A motor's power cable enters through a plastic outlet, which must be sealed to the body and round the cable. Take x from the outlet's middle, y from its front end and z from its underside.

- Outlet: 20 × 29, corners R1. It stands on four feet of Ø4.1 at (±6.6, 8.8) and (±6.6, 25.6), which hold it 1.5 above the metal.
- The metal is in two pieces that meet at y 18.5. That joint must be covered.
- Cable: Ø7, leaving forward at z 4.6 through an arch in the front wall. The arch has a radius of 4.3, sides leaning 3° and is 3 deep.
- Through the gasket pass a plug 7.5 × 2.9 at (−3.3, 13.9), an earth screw at (5.3, 14) with a Ø6 washer and a lug whose neck reaches back to y 17.7, and a plug 2.7 × 1.6 at (0, 25), which enters the metal by a Ø4.2 hole.
- IP55, oil splashes; 20,000 a year.

Two seals meet at the arch, and a joint between them would leak, so I mould sheet and cable bush as one piece in NBR, which stands the oil.

The sheet is 2 mm thick. The feet leave it 1.5 mm, a squeeze of 25% however hard the screws are turned. Its foot holes are Ø3.9, so it grips the rear feet all round and bears on the front ones from ahead.

The plug and the earth screw lie side by side and share one window, 17 × 9 mm, which leaves 1.5 mm of rubber at each side. It ends at y 17.8. The small plug's Ø4.2 hole begins at 22.9, so solid rubber covers the joint at 18.5 between them.

At its front the window runs to y 8.8, into both front foot holes. If it stopped at y 11, its edge would touch the earth washer, so rubber could get under the washer and spoil the earth, and only 0.37 mm of rubber would part the window from each front foot hole, too little to seal the screw there. As the sheet doesn't seal the two front screws, they get sealant under their heads. The washer clears the window's side by only 0.2 mm, so the sheet is held off it until the earth screw is tight.

The bush fills the arch over its 3 mm and is 0.1 mm larger all round. Its hole is Ø6.8 on the Ø7 cable. Closing the outlet therefore presses it onto both. A side pin in the mould forms that hole.

CAD program (CadQuery, mm):

```python
"""Power gasket. A gasket with the cable's bush on it; it lies unbroken across the seam. Its z = 0 is the outlet's underside."""

from math import cos, radians, sin, tan
import cadquery as cq

SHUT_OFF_DRAFT = 3
CLEARANCE = {2: 2.4, 2.5: 2.9, 3: 3.4}  # ISO 273, medium
BRAKE_SEAT_AT = 93
CARRIER_L = 22.5
BRAKE_PLUG_HOLE = 4.2
SMALL_SOCKET = (4, 4.2, 2.9)
GASKET_T = 2
GASKET_ROOM = 1.5
FOOT_WALL = 0.85
POWER_AT = 44
POWER_W = 20
POWER_L = 29
POWER_R = 1
POWER_CABLE_H = 4.6
POWER_CABLE_D = 7
POWER_SCREW = 2
POWER_SCREW_X = 6.6
POWER_SCREW_Y = (8.8, 25.6)
ARCH_R = 4.3
BUSH_L = 3
GRIP = 0.2
WINDOW_R = 1.5
GASKET_WINDOW = (17, 9)
GASKET_WINDOW_Y = 13.3
CARRIER_AT = BRAKE_SEAT_AT - CARRIER_L
BRAKE_PLUG_AT = CARRIER_AT - SMALL_SOCKET[2] / 2


def slope(degrees):
    return tan(radians(degrees))


def polar(r, degrees):
    return r * cos(radians(degrees)), r * sin(radians(degrees))


HEAD_SCREWS, TAIL_SCREWS = ([(side * POWER_SCREW_X, y) for side in (-1, 1)] for y in POWER_SCREW_Y)
POWER_SCREWS = HEAD_SCREWS + TAIL_SCREWS


def foot_d(screw):
    return CLEARANCE[screw] + 2 * FOOT_WALL


def arch(more=0):
    """The opening for the power cable's bush. Its sides lean, as the mould's halves shut on each other there."""
    r = ARCH_R + more
    x, rise = polar(r, SHUT_OFF_DRAFT)
    z = POWER_CABLE_H + rise
    base = x + z * slope(SHUT_OFF_DRAFT)
    return (
        cq.Workplane("XZ")
        .moveTo(-x, z)
        .lineTo(-base, 0)
        .lineTo(base, 0)
        .lineTo(x, z)
        .threePointArc((0, POWER_CABLE_H + r), (-x, z))
        .close()
    )


gasket = (
    cq.Workplane("XY", origin=(0, 0, -GASKET_ROOM))
    .center(0, POWER_L / 2)
    .rect(POWER_W, POWER_L)
    .extrude(GASKET_T)
    .edges("|Z")
    .fillet(POWER_R)
)

# one window for the phase plug and the earth lug, one for the brake plug
# the first runs into the front feet's holes, so the front screws are sealed under their heads
window = (
    cq.Workplane("XY", origin=(0, 0, -GASKET_ROOM))
    .center(0, GASKET_WINDOW_Y)
    .rect(*GASKET_WINDOW)
    .extrude(GASKET_T)
    .edges("|Z")
    .fillet(2 * WINDOW_R)
)
brake_window = (
    cq.Workplane("XY", origin=(0, 0, -GASKET_ROOM))
    .center(0, BRAKE_PLUG_AT - POWER_AT)
    .circle(BRAKE_PLUG_HOLE / 2)
    .extrude(GASKET_T)
)
feet = (
    cq.Workplane("XY", origin=(0, 0, -GASKET_ROOM))
    .pushPoints(POWER_SCREWS)
    .circle((foot_d(POWER_SCREW) - GRIP) / 2)
    .extrude(GASKET_T)
)

bush = (
    arch(GRIP / 2)
    .moveTo(0, POWER_CABLE_H)
    .circle((POWER_CABLE_D - GRIP) / 2)
    .extrude(-BUSH_L)
)

result = gasket.cut(window).cut(brake_window).cut(feet).union(bush)
```
